Bristles for a duct brush are staple-set by a brush maker, who needs holes 4.5 mm across and 8 deep in a material that grips the wire anchors. Your part holds them, densely and evenly, for two bristle lengths in alternate rows. From its inner end at 0, it may be up to 100 mm long. It slides over a 10 mm shaft that ends at 48. A loose pin, 4 mm across and 20 long, crosses the shaft at 3 and must drive the part without falling out sideways. An M5 × 45 cap screw goes into the shaft's end and must reach 11 mm into it, with its head sunk. Torque is 1.9 N m, 3 at peak, at 400 rpm. Crews swap it in dusty ducts with one key. Two per robot, so 80 a year plus spares.

Nylon grips the staples and turns easily, so the hub is PA6 bar, 32 mm across, drilled in an indexing jig.

Sixteen rows of six holes give 96 tufts. Holes in a row are 13 mm apart, and neighbouring rows are staggered by 6.5. Without that they would meet: at the bottom of the holes, 8 mm from the axis, the rows are only 3.1 mm apart. About 1.6 mm remains between the drill points and the bore.

The bore is 10.1 mm and 48 deep, so the hub bottoms on the shaft's end. The screw clamps a 34 mm length there, its head in a 9.5 mm recess 6 deep, which makes the hub 88 mm long.

A slot across the inner end, 4.2 wide, 5.5 deep and 23 long, drops over the pin, and its closed ends keep the pin in. At 3 N m each half of the pin presses with 3 / 0.015 = 200 N. Being round, it meets the slot's flat side only along a line 5 mm long, so it beds into the nylon. Once 0.06 mm deep, it bears on a strip 1 mm wide, at 200 / (5 × 1) = 40 MPa, just under the 45 MPa or so at which moist PA6 yields. The drive holds, but with little in hand, and the slot will gain some play.

The model, in CadQuery:

```python
"""Brush hub."""

import cadquery as cq

B6000 = (10, 26, 8)
SHAFT_HALF = 80
HUB_D, HUB_FROM, HUB_TO = 32, 32, 120
HUB_SLOT_DEPTH, HUB_SINK, HUB_SINK_D = 5.5, 6, 9.5  # a brush slides over a loose drive pin, which takes the torque; a patch-locked screw in its end keeps it on
ROWS = 16
TUFTS = 6
TUFT_PITCH = 13
FIRST_TUFT = 11
TUFT_D = 4.5
TUFT_DEPTH = 8
CLEARANCE = 5.5  # M5
EDGE = 0.7

HUB_L = HUB_TO - HUB_FROM
HUB_SEAT, HUB_SLOT = SHAFT_HALF - HUB_FROM, (20 + 3, 4 + 0.2)  # the slot's ends shut the pin in
TUFT_ROOT = HUB_D / 2 - TUFT_DEPTH


def tuft_places(long):
    """Every other row is long; the rows are staggered by half a pitch."""
    return [
        cq.Location((0, 0, 0), (0, 0, 1), 360 * (row + 0.5) / ROWS)
        * cq.Location((0, 0, FIRST_TUFT + TUFT_PITCH * (k + long / 2)))
        for row in range(long, ROWS, 2)
        for k in range(TUFTS)
    ]


r_out, r_shaft, r_screw, r_sink = HUB_D / 2, (B6000[0] + 0.1) / 2, CLEARANCE / 2, HUB_SINK_D / 2

# (radius, z), up the outside and back down the bore
hub = (
    cq.Workplane("XZ")
    .polyline([
        (r_out - EDGE, 0),
        (r_out, EDGE),
        (r_out, HUB_L - EDGE),
        (r_out - EDGE, HUB_L),
        (r_sink + EDGE, HUB_L),
        (r_sink, HUB_L - EDGE),
        (r_sink, HUB_L - HUB_SINK),
        (r_screw, HUB_L - HUB_SINK),
        (r_screw, HUB_SEAT),
        (r_shaft, HUB_SEAT),
        (r_shaft, EDGE),
        (r_shaft + EDGE, 0),
    ])
    .close()
    .revolve(360, (0, 0), (0, 1))
)

# Slot for the drive pin
hub = hub.cut(cq.Workplane("XY").slot2D(*HUB_SLOT).extrude(HUB_SLOT_DEPTH))

# Blind tuft holes with a drill point, along x before they are placed
tuft_hole = (
    cq.Workplane("XY")
    .polyline([
        (HUB_D / 2, 0),
        (HUB_D / 2, TUFT_D / 2),
        (TUFT_ROOT, TUFT_D / 2),
        (TUFT_ROOT - 0.3 * TUFT_D, 0),
    ])
    .close()
    .revolve(360, (0, 0), (1, 0))
    .val()
)
tuft_holes = cq.Compound.makeCompound(
    [tuft_hole.moved(place) for long in (0, 1) for place in tuft_places(long)]
)

result = hub.cut(cq.Workplane(obj=tuft_holes))
```
